- Removable weather cover of a moored gas-sampling buoy, in sun and rain; 50 a year.
- Datum: deck top z = 0, on the axis. "Up" runs along the wall from radius 226, z = 3.
- Deck: soft seal at radius 235.5; five M6 screws at radius 256, from 11° every 72°; 5 mm pins at radius 259, 45° and 135°.
- It lifts past 25 mm straps at radius 245 (from -90° every 72°) and mooring eyes at radius 259 (from -54° every 72°), whose shackle pins reach 15 mm sideways. A bridle chain between the eyes at -126° and -54° lies across the rim; a snap hook opens it.
- Five solar panels lean at 60°, on M4 studs 61 and 158 up at the eyes' bearings; a hand pulls one with 100 N.
- Roof rails at z = 266: M5 at (±35, ±35), 130 N upward; M32 vent between them.
- Wall fittings (bearing, up): M12 at (61°, 45), (126°, 45), (126°, 105); 16 mm switch (47°, 45); M8 at (-96°, 54), (-104°, 91); antenna's 2.9 mm tapping screws at (-90°, 56), (-90°, 128).
- Contents: 180 x 130 box, lead clamps up to z = 173. Five leads and a hose tie the hood to them and let it rise 300 mm.

The panels ask for a 60° wall, the seal for a flat rim and the roof for a flat crown. A cone with a rim gives all three in one shell. I vacuum-form it in white ASA, which stands up to sunlight. The wall leans 30° from the tool's draw, so the shell releases easily. Radii of 8 mm at the foot and 10 mm at the crown keep the sheet from creasing or tearing there.

The wall is 3 mm thick on average. Forming stretches the sheet to 1.6 times its area, so it starts at 5 mm. It thins unevenly, and the first hood must be measured all over. The rim runs out to radius 270 to take the screws, whose holes are 9 mm wide for steel sleeves, so that the screws don't crush the plastic. The sleeves are 3 mm long; where the rim comes out thicker, it is faced down to 3 mm round these holes, or they wouldn't reach the deck.

Notches 30 mm wide clear the straps by 2.5 mm a side. They start at radius 243, outside the seal. Scallops of 19 mm radius clear the eyes and their shackle pins. With its five screws out and the bridle's snap hook open, the hood therefore lifts straight up while straps and mooring stay fast. After 300 mm its leads and hose must be freed from their clamps and unplugged. A router trims rim and notches, and a jig guides the drilling of crown and wall.

CAD program (FreeCAD, mm):

```python
"""Hood."""

import math
import FreeCAD as App
import Part
from FreeCAD import Vector

CLEAR = {3: 3.4, 4: 4.5, 5: 5.5, 6: 6.6}
SLEEVE = {3: (3.2, 6, 2.5, 10), 6: (6.6, 9, 3, 14)}
BAYS = 5
PANEL_BEARINGS = [-54 + k * 360 / BAYS for k in range(BAYS)]
STRAP_BEARINGS = [-90 + k * 360 / BAYS for k in range(BAYS)]
RIM_R = 270
HOOD_T = 3
CONE_R, SLOPE, CONE_H = 226, 60, 263
CREASE_R, CROWN_R = 8, 10
SLOT_R, SLOT_L, SLOT_W = 245, 30, 4
EYE_R = 259  # the turning eye clears the small panel by 3
NOTCH_CORNER, SCALLOP_OUT, SCALLOP_R = 4, 8, 19
HOOD_SCREW_R, HOOD_SCREW_BEARINGS = 256, [bearing - 7 for bearing in PANEL_BEARINGS]
PILOT_PIN_BEARINGS = (45, 135)
PILOT_PIN_D = 5
RAIL_Y = 35
RAIL_BOLT_X = 35
PANEL_UP = 141
CLIP_Y = (-80, 17)
ANTENNA_BEARING = -90
ANTENNA_CLIP_UP = (56, 128)
COAX_AT, PANEL_LEAD_AT = (-96, 54), (-104, 91)
SWITCH_AT, ROOF_LEAD_AT, EXHAUST_AT, AIR_PROBE_AT = (47, 45), (61, 45), (126, 45), (126, 105)
HOOD_GLANDS = [ROOF_LEAD_AT, AIR_PROBE_AT]
SWITCH_D = 16
HOOD_VENT = 32


def polar(r, bearing, z=0):
    return Vector(r * math.cos(math.radians(bearing)), r * math.sin(math.radians(bearing)), z)


def on_cone(bearing, up, out=0):
    """A place on the hood's skin: y runs up the slope, z points out."""
    turn = App.Placement(Vector(), App.Rotation(Vector(0, 0, 1), bearing + 90))
    tilt = App.Placement(Vector(0, -CONE_R, HOOD_T), App.Rotation(Vector(1, 0, 0), SLOPE))
    return turn * tilt * App.Placement(Vector(0, up, out), App.Rotation())


RAIL_BOLTS = [(x * RAIL_BOLT_X, y * RAIL_Y) for x in (-1, 1) for y in (-1, 1)]
STUDS = [(bearing, PANEL_UP + y) for bearing in PANEL_BEARINGS for y in CLIP_Y]
CONE_HOLES = [*[(at, CLEAR[4]) for at in STUDS], *[(at, 12.2) for at in (*HOOD_GLANDS, EXHAUST_AT)], *[((ANTENNA_BEARING, up), CLEAR[3]) for up in ANTENNA_CLIP_UP],
              (SWITCH_AT, SWITCH_D + 0.2), (COAX_AT, 8.2), (PANEL_LEAD_AT, 8.2)]
CROWN_HOLES = [*[(at, CLEAR[5]) for at in RAIL_BOLTS], ((0, 0), HOOD_VENT + 0.5)]
PILOT_PINS = [polar(EYE_R, bearing) for bearing in PILOT_PIN_BEARINGS]
HOOD_SCREWS = [polar(HOOD_SCREW_R, bearing) for bearing in HOOD_SCREW_BEARINGS]


def corner_arc(before, corner, after, r):
    """The arc of radius r that rounds a corner of a profile."""
    a = (before - corner).normalize()
    b = (after - corner).normalize()
    half = a.getAngle(b) / 2
    reach = r / math.tan(half)
    middle = corner + (a + b).normalize() * (r / math.sin(half) - r)
    return Part.Arc(corner + a * reach, middle, corner + b * reach)


def hood_body(below, rim_r, foot):
    """All that lies under the hood's skin, or that far below it, down to the height foot."""
    shift = below * math.tan(math.radians(SLOPE / 2))
    top_r, top, rim = CONE_R - CONE_H / math.tan(math.radians(SLOPE)), HOOD_T + CONE_H - below, HOOD_T - below
    rim_edge, axis_top = Vector(rim_r, 0, rim), Vector(0, 0, top)
    crease, crown = Vector(CONE_R - shift, 0, rim), Vector(top_r - shift, 0, top)
    crease_arc = corner_arc(rim_edge, crease, crown, CREASE_R + below)
    crown_arc = corner_arc(crease, crown, axis_top, CROWN_R - below)
    section = Part.Wire([
        Part.LineSegment(Vector(0, 0, foot), Vector(rim_r, 0, foot)).toShape(),
        Part.LineSegment(Vector(rim_r, 0, foot), rim_edge).toShape(),
        Part.LineSegment(rim_edge, crease_arc.StartPoint).toShape(),
        crease_arc.toShape(),
        Part.LineSegment(crease_arc.EndPoint, crown_arc.StartPoint).toShape(),
        crown_arc.toShape(),
        Part.LineSegment(crown_arc.EndPoint, axis_top).toShape(),
        Part.LineSegment(axis_top, Vector(0, 0, foot)).toShape(),
    ])
    return Part.Face(section).revolve(Vector(0, 0, 0), Vector(0, 0, 1), 360)


def rim_cuts():
    """A notch lies under each strap, and a scallop round each eye and its shackle."""
    notch = Part.makeBox(2 * SLOT_L, SLOT_L, 3 * HOOD_T, Vector(SLOT_R - SLOT_W / 2, -SLOT_L / 2, -HOOD_T))
    notch = notch.makeFillet(NOTCH_CORNER, [e for e in notch.Edges if e.BoundBox.ZLength > HOOD_T])
    notches = [notch.rotated(Vector(0, 0, 0), Vector(0, 0, 1), bearing) for bearing in STRAP_BEARINGS]
    scallops = [Part.makeCylinder(SCALLOP_R, 3 * HOOD_T, polar(EYE_R + SCALLOP_OUT, bearing, -HOOD_T))
                for bearing in PANEL_BEARINGS]
    return notches + scallops


def upright_hole(x, y, d):
    return Part.makeCylinder(d / 2, CONE_H + 3 * HOOD_T, Vector(x, y, -HOOD_T))


hood = hood_body(0, RIM_R, -1).cut(hood_body(HOOD_T, RIM_R + 2, -2))
hood = hood.cut(rim_cuts())

holes = [upright_hole(at.x, at.y, SLEEVE[6][1]) for at in HOOD_SCREWS]
holes += [upright_hole(at.x, at.y, CLEAR[PILOT_PIN_D]) for at in PILOT_PINS]
holes += [upright_hole(*at, d) for at, d in CROWN_HOLES]
for at, d in CONE_HOLES:
    hole = Part.makeCylinder(d / 2, 4 * HOOD_T)
    hole.Placement = on_cone(*at, -2 * HOOD_T)
    holes.append(hole)

result = hood.cut(holes).removeSplitter()
Part.show(result)
```
